We need 1,200 a year of a part that ties together the two side plates of a robot's rubber track. Each track has three.

The plates are 3 mm aluminium and must stand 116 mm apart, parallel, so that the wheels between them run freely. Both are drilled 6.6 mm at each spacer's place. The outer plate comes off for a new belt, so either end must release on its own. The nearest neighbour is a 20 mm round sleeve whose axis is 26.9 mm away.

The outer plate carries half of a track's share of the 52 kg robot: 128 N across the part's length, shared by the three. Other ties help, but don't count on them. It works in spray and grit.

Length is what matters here: 116 mm between two square faces sets the gap and keeps the plates parallel. I take 14 mm round 6061 bar, face both ends and break the edges by 0.5 mm.

Each end is tapped M6, 15 mm deep. An M6x16 screw through the 3 mm plate then engages 13 mm, more than twice its diameter, which suits aluminium threads that are undone for belt changes. Separate threads let the outer plate come off while the spacer stays on the inner one.

If the three take all 128 N, each has 43 N across it. With both ends held that is 43 x 58 = 2.5 N m at the plate. The section there, less the thread, gives 260 mm³, so 9.6 MPa.

With a 7 mm radius it clears the sleeve by about 10 mm. It is anodised against the wet.

CAD program (build123d, mm):

```python
"""Plate spacer."""

from build123d import *

Z = Vector(0, 0, 1)
UP = (Align.CENTER, Align.CENTER, Align.MIN)
PITCH = {3: 0.5, 4: 0.7, 5: 0.8, 6: 1, 8: 1.25, 10: 1.5, 12: 1.75}  # ISO metric coarse
TRACK_GAP = 116
SPACER_D = 14
END_THREAD = 15


def rounded(points, radii):
    """A polygon with a radius at each corner."""
    radii = radii if isinstance(radii, list) else [radii] * len(points)
    with BuildSketch() as shape:
        Polygon(*points, align=None)
        for point, r in zip(points, radii):
            if r:
                fillet(shape.vertices().sort_by_distance((*point, 0))[0], r)
    return shape.sketch


def broken(points, c=0.5):
    """A turned piece's half section (r, z), anticlockwise, with a chamfer on each outside corner."""
    out = []
    for a, b, d in zip(points[-1:] + points, points, points[1:] + points[:1]):
        u, v = Vector(b) - Vector(a), Vector(d) - Vector(b)
        if b[0] and u.cross(v).Z > 0 and abs(u.dot(v)) < 1e-9:
            size = min(c, 0.3 * u.length, 0.3 * v.length)
            out += [(p.X, p.Y) for p in (Vector(b) - u.normalized() * size, Vector(b) + v.normalized() * size)]
        else:
            out.append(b)
    return out


def stepped(*steps, start=0.0):
    """Points (r, z) along diameters that each run up to a z."""
    starts = [start, *(z for _, z in steps)]
    return [p for (d, z), z0 in zip(steps, starts) for p in ((d / 2, z0), (d / 2, z))]


def section(outside, inside=None, start=0.0, c=0.5):
    """A half section from its outside and inside steps (diameter, up to z)."""
    return broken(stepped(*outside, start=start) + stepped(*(inside or [(0, outside[-1][1])]), start=start)[::-1], c)


def turn(points, mode=Mode.ADD):
    revolve(Plane.XZ * rounded(points, 0), Axis.Z, mode=mode)


def spot(at, way=Z, side=None):
    """A place whose z runs along way, and whose x along side."""
    return Location(Plane(at, x_dir=side, z_dir=way))


def bore(at, way, d, depth):
    with Locations(spot(at, way)):
        Cylinder(d / 2, depth, align=UP, mode=Mode.SUBTRACT)


def tap_drill(d, depth, pitch=None):
    """Diameter and full depth of the hole under a blind thread."""
    pitch = pitch or PITCH[d]
    return round(d - pitch + 0.001, 1), depth + 3 * pitch


def drill(at, way, d, depth):
    """A blind hole that ends in the drill's point."""
    shape = rounded([(0, 0), (d / 2, 0), (d / 2, depth), (0, depth + 0.3 * d)], 0)
    revolve(spot(at, way) * (Plane.XZ * shape), Axis(at, way), mode=Mode.SUBTRACT)


def tap(at, way, d, depth, pitch=None):
    drill(at, way, *tap_drill(d, depth, pitch))
    bore(at, way, d, depth)


def tapped_ends(length, d, depth):
    tap((0, 0, 0), Z, d, depth)
    tap((0, 0, length), -Z, d, depth)


PLATE_SPACER = section([(SPACER_D, TRACK_GAP)])

with BuildPart() as spacer:
    turn(PLATE_SPACER)
    tapped_ends(TRACK_GAP, 6, END_THREAD)

result = spacer.part
```
